A welded pedestal carries a robot arm, and this piece closes it and takes the robot's foot. 400 a year.

- Pedestal below: walls whose outer faces lie 510 mm from the middle, and ribs 322 mm from the middle each way, which cross on the diagonals. All are welded to this piece.
- Foot: four pads of 62 × 168 mm, centred on the diagonals at radius 458.
- Eight M24 × 60 bolts at radius 460, 8° either side of each diagonal, through 36 mm of foot and washer, tightened to 640 Nm.
- Two 20 mm locating pins at radius 460, on one diagonal.
- Screws and an oil drain inside the foot, up to 170 mm from the middle, must be reached from below.
- Overturning moment up to 35 kNm; twist 16 kNm, and once, in a crash, about 60 kNm.
- Spray; room 1,100 mm square.

The foot needs one flat plane on a structure that welding will warp. So this is a laser-cut S235 plate, 25 mm thick, welded in first and machined afterwards. Four pads, 76 × 182 mm, are milled 2 mm deep to one plane, which leaves 7 mm round each pad of the foot. They lie over the crossings of the ribs.

The bolts screw straight into the plate, with 23 mm of thread. At 640 Nm each pulls about 133 kN, and overturning adds 35 / (4 × 0.46) = 19 kN. In S235 the thread strips at roughly 300 kN. Friction at 0.15 holds 8 × 133 × 0.15 × 0.46 = 73 kNm of twist, above the crash.

The pin holes are reamed with the bolt holes, after welding. A 480 mm opening gives access to the foot's inside. Arms reach through it, and the laser leaves its edges sharp, so both of them get the same 0.5 mm chamfer as the plate's outer edges, before the plate is welded in. The plate is 1,044 mm square and stands 12 mm over the walls, which makes room for the outer weld. Paint follows, with the pads, threads and pin holes masked.

The part in CadQuery (millimetres):

```python
"""Pedestal top."""

import math
import cadquery as cq

BREAK = 0.5  # by which cut edges are broken where a hand meets them


def polar(r, angle):
    return r * math.cos(math.radians(angle)), r * math.sin(math.radians(angle))


def ring(r, count, start):
    """Evenly spaced places."""
    return [polar(r, start + 360 * k / count) for k in range(count)]


def groups(r, middles, count, step):
    return [polar(r, middle + step * (k - (count - 1) / 2)) for middle in middles for k in range(count)]


BOLT_R, BOLT_SPREAD = 460, 16
BOLT_D = 24
PAD_ANGLES = (45, 135, 225, 315)
BOLT_SPOTS = groups(BOLT_R, PAD_ANGLES, 2, BOLT_SPREAD)
PIN_SPOTS = ring(BOLT_R, 2, 45)
PIN_D = 20

PEDESTAL_W = 1020
PEDESTAL_TOP = 25
PEDESTAL_LIP = 12
PAD_DEPTH = 2
PIN_DEPTH = PEDESTAL_TOP - PAD_DEPTH
TOP_W = PEDESTAL_W + 2 * PEDESTAL_LIP
OPENING_D = 480

plate = (
    cq.Workplane("XY")
    .rect(TOP_W, TOP_W)
    .extrude(PEDESTAL_TOP)
    .edges("|Z")
    .fillet(2)
    .cut(cq.Workplane("XY").circle(OPENING_D / 2).extrude(PEDESTAL_TOP))
)
plate = plate.faces("|Z").edges().chamfer(BREAK)  # the opening's too, since arms reach through it

# pads
pad = (
    cq.Workplane("XY", origin=(BOLT_R - 2, 0, PIN_DEPTH))
    .rect(76, 182)
    .extrude(PAD_DEPTH + 1)
    .edges("|Z")
    .fillet(24)
)
for angle in PAD_ANGLES:
    plate = plate.cut(pad.rotate((0, 0, 0), (0, 0, 1), angle))

# robot bolts and locating pins
pad_floor = cq.Workplane("XY", origin=(0, 0, PIN_DEPTH))
plate = plate.copyWorkplane(pad_floor).pushPoints(BOLT_SPOTS).hole(BOLT_D)
plate = plate.copyWorkplane(pad_floor).pushPoints(PIN_SPOTS).hole(PIN_D)

result = plate
```
